- Carries a torch clamp and drops by hand into a cutting robot's carriage. It must return to the same place each time.
- Datum: x = 0 at the carriage's front face, forward positive; z = 0 at the top of a stop pin in its groove.
- Groove: dovetail, 18 wide at the mouth, 5 deep, flanks at 30° to the depth. It is open at the top, z = 46, and widens by 1.5 a side over the last 8.
- A plate above has a notch 27 wide, 6 back from the face, for the tongue.
- At the bottom of travel, it passes between two screw heads 34.3 apart.
- The torch clamp, 18 high, is centred at z = -46. It has M5 threads at y = ±8 and a 4 mm dowel between, standing 5 proud.
- Load: 15 N down, 62 ahead of the face.
- It is locked and freed by hand, without tools.
- Sparks, dust, gloves. 1,000 a year.

Repeatable seating needs a fixed height and no play sideways. The pin gives the height. For the rest, a knurled M5 thumb screw passes through plate and tongue at z = 25 and bears on the groove's floor, which forces the tongue out against both slanted flanks.

The tongue is 45 mm long, cut with 0.1 mm of play so that it drops in freely. Its lowest 8 mm narrow by 1 mm a side, which helps a gloved hand find the flared groove. About 30 mm of it fits closely, so the torch's 15 × 0.062 = 0.93 Nm becomes a pair of 31 N forces.

The plate is 8 mm thick and 32 mm wide, 1.1 mm clear of each screw head. It runs down to z = -55 to back the whole clamp. The clamp's M5 screws are countersunk from behind, since that face passes close to the slide, and a 4 mm hole takes the dowel. It is milled from 6061 flat bar, dovetail first, and anodised.

CAD program (FreeCAD, mm):

```python
"""Tool carrier. From the carriage's front face and stop pin. The thumb screw bears on the groove's floor and locks the dovetail"""

import math
import FreeCAD as App
import Part
from FreeCAD import Vector

DOVETAIL = 18
DOVETAIL_DEPTH = 5
LEAD_IN_L = 8
TONGUE_TAPER = 1
CARRIER_T, CARRIER_W, CARRIER_Z, THUMB_Z = 8, 32, (-55, 45), 25
CLAMP_H = 18
CLAMP_SCREW_Y = (-8, 8)
CLEAR = {2: 2.4, 3: 3.4, 4: 4.5, 5: 5.5, 6: 6.6, 8: 9}
BACK = Vector(1, 0, 0)
FRONT = Vector(-1, 0, 0)
PLAY = 0.1
OVERLAP = 1  # the tongue's section runs past both its ends, into the plate and beyond the front


def hole(shape, points, way, d, depth):
    return shape.cut([Part.makeCylinder(d / 2, depth, p, way) for p in points])


def countersink(shape, points, way, d):
    return shape.cut([Part.makeCone(d / 2, 0, d / 2, p, way) for p in points])


def dovetail(play, z, wider=0):
    """The section of the tool mount, from the carriage's front face back."""
    mouth = DOVETAIL / 2 - play + wider
    slope = math.tan(math.radians(30))
    inner = OVERLAP
    outer = play - DOVETAIL_DEPTH - OVERLAP
    narrow = mouth - inner * slope
    root = mouth - outer * slope
    corners = [(inner, -narrow), (inner, narrow), (outer, root), (outer, -root)]
    return Part.makePolygon([Vector(x, y, z) for x, y in corners + corners[:1]])


low, top = CARRIER_Z
plate = Part.makeBox(CARRIER_T, CARRIER_W, top - low, Vector(0, -CARRIER_W / 2, low))

lead_in = Part.makeLoft([dovetail(PLAY, 0, -TONGUE_TAPER), dovetail(PLAY, LEAD_IN_L)], True, False)
tongue = Part.Face(dovetail(PLAY, LEAD_IN_L)).extrude(Vector(0, 0, top - LEAD_IN_L))
tongue = tongue.fuse(lead_in)

# trim the tongue's front flat
front = PLAY - DOVETAIL_DEPTH
tongue = tongue.cut(Part.makeBox(5, 2 * CARRIER_W, top + 2, Vector(front - 5, -CARRIER_W, -1)))

part = plate.fuse(tongue).removeSplitter()

part = hole(part, [Vector(CARRIER_T, 0, THUMB_Z)], FRONT, 5, CARRIER_T + DOVETAIL_DEPTH)
screws = [Vector(0, y, low + CLAMP_H / 2) for y in CLAMP_SCREW_Y]
part = hole(part, screws, BACK, CLEAR[5], CARRIER_T)
part = countersink(part, screws, BACK, 11.2)
part = hole(part, [Vector(CARRIER_T, 0, low + CLAMP_H / 2)], FRONT, 4, 5.5)

result = part.removeSplitter()
Part.show(result)
```
